- Job: hold and cool the stator of a vertical 550 W motor on continuous duty. 10,000 a year.
- Datum: lower face; heights run up the shaft's axis.
- Stator core: 106.08 mm across, from 28 to 98 mm, with a radial 4 mm hole at 46 mm on the terminal side. Torque 1.8 N m.
- Lower shield, at 0: recess 110 x 3 mm; M5 threads on a 92 mm square.
- Upper shield, at 128 mm: spigot 105.96 x 3.7 mm; 5.5 mm holes on an 88 mm square.
- Terminal box: floor 60 mm from the axis, centred at 39 mm; M4 screws on 52 x 48 mm; gasket squeezed to 1.2 mm. Earth terminal M4, 24 mm above its centre and 68 mm from the axis. Leads pass 24 mm below its centre.
- A fan blows air down from the top, inside a cover of 138.4 mm bore that reaches down to 117 mm.
- Coolant splashes; IP55.

The stator's heat has to reach the fan's air through this part, so I die cast it in A380 with the fins in one piece and shrink the core into a 106 mm bore.

The core is 0.08 mm oversize. Aluminium grows about 10 millionths per kelvin more than steel, so the grip is gone after 0.08 / (106 x 0.00001) = 75 K. A radial dowel through the 4 mm wall then carries the torque, and a shoulder at 28 mm carries the weight.

The fins run along the axis, as the air does. Each of the four sides has seven parallel fins, so one slide can draw them; radial fins would lock it in. They end on a 137.5 mm circle, inside the fan cover.

The terminal plinth's face lies 58.8 mm from the axis, while four posts rise to 60 mm. The box seats on the posts, which sets the gasket's 1.2 mm gap. The leads' window lies below the core, beside the lower end turns.

The model, in build123d:

```python
"""Motor housing."""

from functools import cache
from math import asin, cos, pi, radians, sin, sqrt
from build123d import *

PITCHES = {4: 0.7, 5: 0.8, 6: 1, 8: 1.25, 20: 1.5}
CLEAR = {4: 4.5, 5: 5.5, 6: 6.6}
DIE_DRAFT = 1.5
CORE_DRAFT = 3
DIE_STOCK = 0.5
FIT, LEAD_IN, LEAD_ANGLE = 0.04, 1.2, 20  # interference or play of a seat, and the cone at its mouth
WALL = 3
CORNER = 46
CORNER_R = 5.5
FOOT_T = 5
BODY_D, BODY_H, FIN_D, FIN_T, FIN_PITCH, FINS, FIN_Z, FIN_ROOT = 114, 128, 137.5, 3.4, 12, 7, 2, 40
FOOT_BOSS_Z, FOOT_BOSS_X, WEB_Z, WEB_H = (55, 96), 62, 15, 10
REGISTER_D = 110
REGISTER_H = 2.5
TOP_CORNER = 44
TOP_LUG_R = 6
TOP_LUG_H = 10
STATOR_D = 106
CORE_UP = 28
DOWEL_HOLE = 3.97
DOWEL_L = 8
DOWEL_UP = 46
DOWEL = Pos(-BODY_D / 2, 0, DOWEL_UP) * Rot(0, -90, 0)
BOX_W = 78
BOX_H = 75
BOX_UP = 39
BOX_X = 60
PLINTH = (75, 74)
BOX = Plane((0, 0, BOX_UP), x_dir=(0, -1, 0), z_dir=(-1, 0, 0))
BOX_GAP = 1.2
BOX_SCREWS = (52, 48, 2, 2)
PLINTH_X = BOX_X - BOX_GAP
EARTH_UP = 24
WINDOW_W = 38
WINDOW_H = 14
WINDOW_UP = -24
POST_D = 8
EARTH_X = 68
PLINTH_TAP = 8.6
PLINTH_HOLES = [BOX.location * p for p in (Pos(0, EARTH_UP, EARTH_X), *(Pos(0, 0, BOX_X) * q for q in GridLocations(*BOX_SCREWS)))]
SIDES = [Rot(0, 0, 0), Rot(0, 0, 180)]


def turned(*outline):
    """A body of revolution from its (radius, height) corners."""
    with BuildPart() as body:
        with BuildSketch(Plane.XZ):
            Polygon(*outline, align=None)
        revolve(axis=Axis.Z)
    return body.part


def stepped(start, *steps):
    """A round body from its steps: (diameter, height at which it ends)."""
    starts = [start, *(z for _, z in steps)]
    return turned((0, start), *[(d / 2, z) for (d, end), begin in zip(steps, starts) for z in (begin, end)], (0, starts[-1]))


def boss(d, height, draft=DIE_DRAFT):
    """A drafted round boss on z = 0, d across at its tip; a negative height hangs down."""
    return turned((0, 0), (d / 2 + abs(height) * radians(draft), 0), (d / 2, height), (0, height))


def lead_in(d, length=LEAD_IN):
    """The room of the cone at the mouth of a bore that opens at z = 0 and runs down, or up if the length is negative."""
    return boss(d, -length, LEAD_ANGLE)


def tapped(m, depth):
    """The room of a blind tapped hole under z = 0, drilled three pitches deeper."""
    core, floor = (m - PITCHES[m]) / 2, -depth - 3 * PITCHES[m]
    return turned((0, 0), (m / 2, 0), (m / 2, -depth), (core, -depth), (core, floor), (0, floor - 0.6 * core))


def pillow(inset=0):
    """Outline of the motor's lower flange: the barrel, with tangents to four screw lugs."""
    r, lug = BODY_D / 2 - inset, CORNER_R - inset
    lean = asin((r - lug) / (CORNER * sqrt(2))) - pi / 4
    tip, side = r / (cos(lean) + sin(lean)), r / cos(lean)
    with BuildSketch() as outline:
        with BuildLine():
            FilletPolyline((side, 0), (tip, tip), (0, side), (-tip, tip), (-side, 0), (-tip, -tip), (0, -side), (tip, -tip), radius=[r, lug] * 4, close=True)
        make_face()
    return outline.sketch


def top_lugs():
    with BuildSketch() as outline:
        with PolarLocations(0, 2, 45, 180):
            SlotCenterToCenter(2 * sqrt(2) * TOP_CORNER, 2 * TOP_LUG_R)
    return outline.sketch


def lead_window():
    with BuildSketch() as window:
        with Locations((0, WINDOW_UP)):
            RectangleRounded(WINDOW_W, WINDOW_H, 4)
    return window.sketch


def housing_bore():
    """As cast: two drafted cores meet at the stator's shoulder."""
    r, meet, low, high = STATOR_D / 2, CORE_UP + DIE_STOCK, -REGISTER_H, BODY_H + DIE_STOCK
    return turned((0, low), (r - 0.8, low), (r - 1.7, meet), (r - 0.25, high), (0, high))


def lug_cores():
    """Holes that are cast in the upper lugs, for the tap drill."""
    return [Pos(0, 0, BODY_H + DIE_STOCK) * p * boss(2.6, -TOP_LUG_H - DIE_STOCK, 2) for p in GridLocations(2 * TOP_CORNER, 2 * TOP_CORNER, 2, 2)]


@cache
def housing_casting():
    between = FIN_PITCH * (FINS - 2)  # across the outermost gaps between fins
    with BuildPart() as side:  # the fins of a side are parallel, so that a slide draws them
        for k in range(FINS):
            y = (k - FINS // 2) * FIN_PITCH
            with BuildSketch(Plane.YZ.offset(FIN_ROOT)):
                with Locations((y, FIN_Z)):
                    Rectangle(FIN_T, BODY_H - FIN_Z - 1, align=(Align.CENTER, Align.MIN))
            extrude(amount=sqrt((FIN_D / 2) ** 2 - (abs(y) + 1.2) ** 2) - FIN_ROOT, taper=DIE_DRAFT)
    with BuildPart() as web:  # between the outer fins, with a sloped top
        with BuildSketch(Plane.YZ):
            Polygon((FIN_ROOT, WEB_Z), (BODY_D / 2, WEB_Z + 0.5), (BODY_D / 2, WEB_Z + 2), (FIN_ROOT, WEB_Z + WEB_H), align=None)
        extrude(amount=FIN_PITCH / 2, both=True)
    with BuildPart() as housing:
        with PolarLocations(0, 4):
            add(side.part)
        with BuildSketch(BOX.offset(FIN_ROOT)):  # plinth of the terminal box
            Rectangle(PLINTH[0] + 1, PLINTH[1] + 1)
        extrude(amount=PLINTH_X - FIN_ROOT, taper=DIE_DRAFT)
        with BuildSketch(BOX.offset(FIN_D / 2)):
            Rectangle(BOX_W, BOX_H + 2)
        extrude(amount=PLINTH_X - FIN_D / 2, taper=DIE_DRAFT, mode=Mode.SUBTRACT)
        with BuildSketch(BOX.offset(PLINTH_X)):
            RectangleRounded(PLINTH[0] - 2 * WALL, PLINTH[1] - 2 * WALL, 2)
        extrude(amount=FIN_ROOT - PLINTH_X, taper=DIE_DRAFT, mode=Mode.SUBTRACT)
        with Locations(BOX.offset(FIN_ROOT)):
            with GridLocations(*BOX_SCREWS):  # left bare: the box seats on them, which limits the gasket's squeeze and earths it
                add(boss(POST_D, BOX_X - FIN_ROOT))
            with Locations((0, EARTH_UP)):  # earth terminal, through the box's floor
                add(boss(POST_D, EARTH_X - FIN_ROOT))
        add(stepped(-DIE_STOCK, (BODY_D, BODY_H + DIE_STOCK)))
        add(boss(REGISTER_D + 2 * DIE_STOCK, -REGISTER_H, 4))
        with BuildSketch(Plane.XY.offset(-DIE_STOCK)):
            add(pillow())
        extrude(amount=FOOT_T + DIE_STOCK)
        with BuildSketch(Plane.XY.offset(BODY_H - TOP_LUG_H)):
            add(top_lugs())
        extrude(amount=TOP_LUG_H + DIE_STOCK)
        with BuildSketch(Plane.YZ.offset(FIN_ROOT)):  # bosses for feet
            with Locations(*[(0, z) for z in FOOT_BOSS_Z]), GridLocations(between, 0, 2, 1):
                Rectangle(FIN_PITCH + 1, FIN_PITCH)
        extrude(amount=FOOT_BOSS_X - FIN_ROOT, taper=DIE_DRAFT)
        with Locations(*[Plane.YZ.offset(FOOT_BOSS_X) * Pos(0, z) for z in FOOT_BOSS_Z]), GridLocations(between, 0, 2, 1):
            add(boss(4.8, -14, CORE_DRAFT), mode=Mode.SUBTRACT)
        with Locations(*PLINTH_HOLES):  # cored for the tap drill
            add(boss(2.5, -7, 2), mode=Mode.SUBTRACT)
        with Locations(*SIDES), GridLocations(between, 0, 2, 1):
            add(web.part)
        add([housing_bore(), *lug_cores()], mode=Mode.SUBTRACT)
        with BuildSketch(BOX.offset(PLINTH_X)):
            add(lead_window())
        extrude(amount=FIN_ROOT - PLINTH_X, taper=CORE_DRAFT, mode=Mode.SUBTRACT)
    return housing.part


with BuildPart() as housing:
    add(housing_casting())
    add(stepped(-REGISTER_H - 1, (REGISTER_D - FIT, 0), (2 * BODY_D, BODY_H)), mode=Mode.INTERSECT)
    add(stepped(CORE_UP, (STATOR_D, BODY_H)), mode=Mode.SUBTRACT)
    with Locations((0, 0, BODY_H)):
        add(lead_in(STATOR_D), mode=Mode.SUBTRACT)
    with GridLocations(2 * CORNER, 2 * CORNER, 2, 2):
        Hole(CLEAR[5] / 2, FOOT_T)
    with Locations((0, 0, BODY_H)), GridLocations(2 * TOP_CORNER, 2 * TOP_CORNER, 2, 2):
        Hole(5 / 2, TOP_LUG_H)  # M5
    with Locations(*PLINTH_HOLES):
        add(tapped(4, PLINTH_TAP), mode=Mode.SUBTRACT)
    with Locations(DOWEL):
        Hole(DOWEL_HOLE / 2, DOWEL_L)

result = housing.part
```
